Where a coated 24 kV busbar, 82 × 12 mm, passes from one switchgear cabinet into the next, this part carries and insulates it in a 232 mm hole in an earthed 3 mm plate, which has four 11 mm holes on a 210 mm square. From the plate's inner face, earthed steel reaches 11 mm outward and comes within 122 mm of the bar's axis, the bar is straight to 144 mm outward, and a branch joins it 178 mm inward; the next bar is 343 mm away. It must stand a 125 kV impulse with at least 180 mm through air round its edges, and a side force of 2 × 10⁻⁷ × 62,500² / 0.343 = 2.3 kN on each metre of bar, one metre per bushing; indoors, 1,800 a year.

The hole's edge is only about 75 mm from the bar, so solid resin must close it and sleeves must lengthen the way round. I cast epoxy by pressure gelation; 1,800 a year share one mould.

An 18 mm web with a 13 × 83 mm slot carries the bar. The side force presses on it with 2,300 / (80 × 18) = 1.6 MPa. On each side stand two sleeves, one inside the other. The outer one, 230 mm across, reaches 135 mm from the web, so the way from the inner sleeve over its rim to earthed steel is about 66 + 124 = 190 mm. The inner sleeve lengthens the way along the resin's surface. All sleeve walls taper to leave the mould.

The 250 mm square flange has blind pockets for four M10 inserts. Bosses leave 9 mm of resin over them, so no earthed bolt faces the bars.

The model, in build123d:

```python
"""Bushing. Two sleeves, one in the other, on each side of a web that carries the busbar."""

from build123d import *

BAR_W = 80
BAR_T = 10
BAR_EDGE = 2
FLANGE_T = 18
BAR_ROOM = 1.5  # round a bar in its slot: 1 of epoxy coat, and play
BUSHING_D, BUSHING_L, BUSHING_FLANGE, BUSHING_BOLT = 230, 135, 250, 105
BUSHING_INSERT = (17, 15)  # flats and length


def grid(us, vs):
    return [(u, v) for u in us for v in vs]


def both(size):
    return (-size, size)


CUT = Mode.SUBTRACT
WAYS = {"+x": (1, 0, 0), "-x": (-1, 0, 0), "+y": (0, 1, 0), "-y": (0, -1, 0), "+z": (0, 0, 1), "-z": (0, 0, -1)}


def across(axis, at):
    """The sketch plane square to an axis. Its two coordinates are the other axes, in the order x, y, z."""
    return {"x": Plane.YZ.offset(at), "y": Plane.XZ.offset(-at), "z": Plane.XY.offset(at)}[axis]


def outline(*corners):
    """A face through corners (u, v), or (u, v, radius) where they are rounded."""
    with BuildSketch() as face:
        with BuildLine():
            Polyline(*[corner[:2] for corner in corners], close=True)
        make_face()
        for u, v, radius in (corner for corner in corners if len(corner) == 3 and corner[2]):
            fillet(face.vertices().sort_by_distance((u, v, 0))[0], radius)
    return face.sketch


def rect(us, vs, radius=0):
    return outline((us[0], vs[0], radius), (us[1], vs[0], radius), (us[1], vs[1], radius), (us[0], vs[1], radius))


def centred(size, centre=(0, 0), radius=0, grow=0):
    return rect(*[(c - s / 2 - grow, c + s / 2 + grow) for c, s in zip(centre, size)], radius)


def discs(diameter, *centres):
    with BuildSketch() as face:
        with Locations(*(centres or [(0, 0)])):
            Circle(diameter / 2)
    return face.sketch


def hexagon(flats):
    with BuildSketch() as face:
        RegularPolygon(flats / 2, 6, major_radius=False)
    return face.sketch


def prism(sketch, axis, start, end, mode=Mode.ADD):
    """Extrudes a sketch along an axis, from start to end."""
    extrude(across(axis, min(start, end)) * sketch, amount=abs(end - start), dir=WAYS["+" + axis], mode=mode)


def turned(*profile, mode=Mode.ADD):
    """Revolves a profile of (radius, z) about z."""
    revolve(Plane.XZ * outline(*profile), Axis.Z, mode=mode)


BUSHING_HOLES = grid(both(BUSHING_BOLT), both(BUSHING_BOLT))

r, middle, reach = BUSHING_D / 2, FLANGE_T / 2, BUSHING_L + FLANGE_T / 2
half = [(0, middle), (45, middle, 3), (47, reach - 10, 3), (54, reach - 10, 3), (56, middle, 5), (r - 12, middle, 5), (r - 10, reach, 3),
        (r - 2, reach, 4), (r, middle)]
with BuildPart() as bushing:
    turned(*[(p[0], middle + p[1], *p[2:]) for p in half], *[(p[0], middle - p[1], *p[2:]) for p in half[::-1]])
    prism(centred((BUSHING_FLANGE, BUSHING_FLANGE), radius=15), "z", 0, FLANGE_T)
    for hole in BUSHING_HOLES:  # blind inserts under bosses, so that no earthed bolt stands toward the bars
        prism(discs(30, hole), "z", 0, FLANGE_T + 6)
        prism(Pos(hole) * hexagon(BUSHING_INSERT[0]), "z", 0, BUSHING_INSERT[1], CUT)
    prism(centred((BAR_T, BAR_W), radius=BAR_EDGE, grow=BAR_ROOM), "z", 0, FLANGE_T, CUT)

result = bushing.part
```
